Background: a camera carrier is held level by a parallelogram linkage, with a passive link on each side of the vehicle. This is that link.

- It joins two parallel pivots 230 mm apart.
- Each pivot is a fixed screw with a 6 mm shoulder and 10.4 mm of free length between its head and its seat.
- It swings through 62 degrees at both ends, slowly, some dozens of times a day.
- At the bottom of its swing it lies level over the edge of the vehicle's deck, whose top is 6.5 mm below the axis of the link's rear pivot.
- If the vehicle drives its camera head into an obstacle, the linkage pushes up to 600 N along the link. One link may have to take it alone.
- It works in sewer water and grit, and nobody will grease it.
- 400 a year.

A passive link carries only push and pull, so I make it straight: 8 mm 6061-T6 plate, laser-cut, with both eyes drilled and reamed in one jig so that their distance repeats.

The pivots run dry in flanged plastic bushes, 6 mm inside and 8 mm outside, one from each face. Their two 1 mm flanges and the 8 mm plate leave 0.4 mm of play on the shoulder. Each eye has a 0.3 mm chamfer at both mouths, because a sharp edge can shave the bush that is pressed in there. The flanges are 12 mm across, and that sets the width: the eyes and the whole link are 12 mm wide, so each flange is fully backed. There is no room for a wider link: lowered, this one clears the deck by 6.5 − 6 = 0.5 mm.

Strength is no issue. Beside the bush 4 × 8 = 32 mm² remain, or 19 MPa at 600 N. Buckling sideways would take about 6.6 kN.

The model, in CadQuery:

```python
"""Lower arm."""

import cadquery as cq

ARM_L = 230
ARM_T = 8
LOWER_ARM_W = 12
BUSH_D = 8
LEAD = 0.3  # chamfer of the mouth

arm = (
    cq.Workplane("XY")
    .center(ARM_L / 2, 0)
    .slot2D(ARM_L + LOWER_ARM_W, LOWER_ARM_W)
    .extrude(ARM_T)
    .faces(">Z")
    .workplane(origin=(0, 0, ARM_T))
    .pushPoints([(x, 0) for x in (0, ARM_L)])
    .hole(BUSH_D)
)

# a bush enters from either face
arm = arm.edges(cq.selectors.RadiusNthSelector(0)).chamfer(LEAD)

result = arm
```
